- A large plastic gear in a helicopter's drive sticks out through a slot in each side frame. This part keeps leads, the fuel line and fertiliser dust out of its teeth, on one side.
- Datum: the gear's axis for x and y, the gear's underside for z.
- Gear: radius 96.3 mm, from z = 0 to 28, turning at 1,250 rpm. Six screw ends, 68.5 mm from its axis, stand 1.2 mm out of its underside.
- Frame: outer face at y = 48, with M4 threads at x = ±81, z = -20.
- A hopper's back stands at y = 54 and its roof reaches z = -12.2. Leads up to 6 mm thick lie on that roof, under the guard.
- No load but the leads' own push.
- Needed: 400 a year, as both sides have one.

There are 12.2 mm between hopper roof and gear, and 6 mm of that belongs to the leads. Only thin sheet leaves air on both sides, so I laser-cut and fold 1 mm 5052.

The section is a step. A flange lies flat on the frame, a floor runs outward 54 mm under the gear, and a lip rises 34.5 mm outside it. The floor's top is 2.5 mm below the teeth and 1.3 mm below the gear's screw ends, and 2.7 mm stay free over the thickest lead. The lip stands 5.7 mm outside the gear's rim and ends above its upper face.

Where it leaves the frame the gear is 167 mm wide, so I make the guard 176 mm long. The ends and top stay open.

At the flange, 1 mm of sheet and a 4 mm screw head fit into the 6 mm gap to the hopper with 1 mm to spare. The guard is symmetrical about its middle, so one part turned round serves the other side.

The model, in build123d:

```python
"""Cable guard. x and y run from the gear's axis; the gear's underside lies at z = 398."""

import functools
import math
from build123d import *

FRAME_IN, PLATE = 45, 3
FRAME_OUT = FRAME_IN + PLATE
CABLE_GUARD, CABLE_GUARD_Z, CABLE_GUARD_SHEET, CABLE_GUARD_SCREWS = (176, 54), (372, 395.5, 430), 1, [(-81, 378), (81, 378)]
CLEAR = {2.5: 2.9, 3: 3.4, 4: 4.5, 5: 5.5, 6: 6.6}  # clearance holes
HIGH = (Align.CENTER, Align.CENTER, Align.MAX)


def rounded(corners, close=True):
    """A wire of lines and arcs through corners (u, v) or (u, v, radius)."""
    points = [Vector(*c[:2]) for c in corners]
    arcs = []
    for k, (c, p) in enumerate(zip(corners, points)):
        if len(c) < 3 or not c[2] or (not close and k in (0, len(points) - 1)):
            arcs.append((p, None, p))
            continue
        a, b = (points[k - 1] - p).normalized(), (points[(k + 1) % len(points)] - p).normalized()
        half = math.acos(a.dot(b)) / 2
        leg = c[2] / math.tan(half)
        arcs.append((p + a * leg, p + (a + b).normalized() * (c[2] / math.sin(half) - c[2]), p + b * leg))
    edges = []
    for k, (start, middle, end) in enumerate(arcs):
        if middle is not None:
            edges.append(Edge.make_three_point_arc(start, middle, end))
        after = arcs[(k + 1) % len(arcs)][0]
        if (close or k < len(arcs) - 1) and (after - end).length > 1e-6:
            edges.append(Edge.make_line(end, after))
    return Wire(edges)


def outline(corners):
    """A flat face with those corners, facing up."""
    face = Face(rounded(corners))
    return face if face.normal_at().Z > 0 else -face


def shifted(corners, by):
    """An open run of corners moved to its right by one distance, or one for each leg; the radii follow."""
    points = [Vector(*c[:2]) for c in corners]
    ways = [(b - a).normalized() for a, b in zip(points, points[1:])]
    by = by if isinstance(by, list) else [by] * len(ways)
    out = []
    for k, (c, p) in enumerate(zip(corners, points)):
        i, j = max(k - 1, 0), min(k, len(ways) - 1)
        a, b = ways[i], ways[j]
        turn = a.cross(b).Z
        q = p + (Vector(a.Y, -a.X) * by[i] if abs(turn) < 1e-9 else (a * by[j] - b * by[i]) / turn)
        out.append((q.X, q.Y, c[2] + math.copysign(1, turn) * (by[i] + by[j]) / 2 if len(c) > 2 and c[2] else 0))
    return out


def strip(corners, thickness):
    """The section of a bent sheet: one face runs through the corners, the metal lies to its right."""
    return outline(corners + shifted(corners, thickness)[::-1])


def on(point, z_dir=(0, 0, 1), x_dir=None):
    """The place at a point whose z runs along z_dir."""
    return Plane(point, x_dir=x_dir, z_dir=z_dir).location


def drill(d, depth):
    """A hole down from each current place."""
    Cylinder(d / 2, depth, align=HIGH, mode=Mode.SUBTRACT)


CABLE_GUARD_SECTION = [(FRAME_OUT, CABLE_GUARD_Z[0]), (FRAME_OUT, CABLE_GUARD_Z[1], 2 * CABLE_GUARD_SHEET), (FRAME_OUT + CABLE_GUARD[1], CABLE_GUARD_Z[1], CABLE_GUARD_SHEET),
                       (FRAME_OUT + CABLE_GUARD[1], CABLE_GUARD_Z[2])]


@functools.cache
def make_cable_guard():
    """A tray round the main gear's rim: it keeps the leads, the fuel line and the hopper's dust out of the teeth."""
    with BuildPart() as guard:
        extrude(Plane.YZ * strip(CABLE_GUARD_SECTION, CABLE_GUARD_SHEET), CABLE_GUARD[0] / 2, both=True)
        with Locations(*[on((x, FRAME_OUT, z), (0, -1, 0)) for x, z in CABLE_GUARD_SCREWS]):
            drill(CLEAR[4], CABLE_GUARD_SHEET)
    return guard.part


result = make_cable_guard()
```
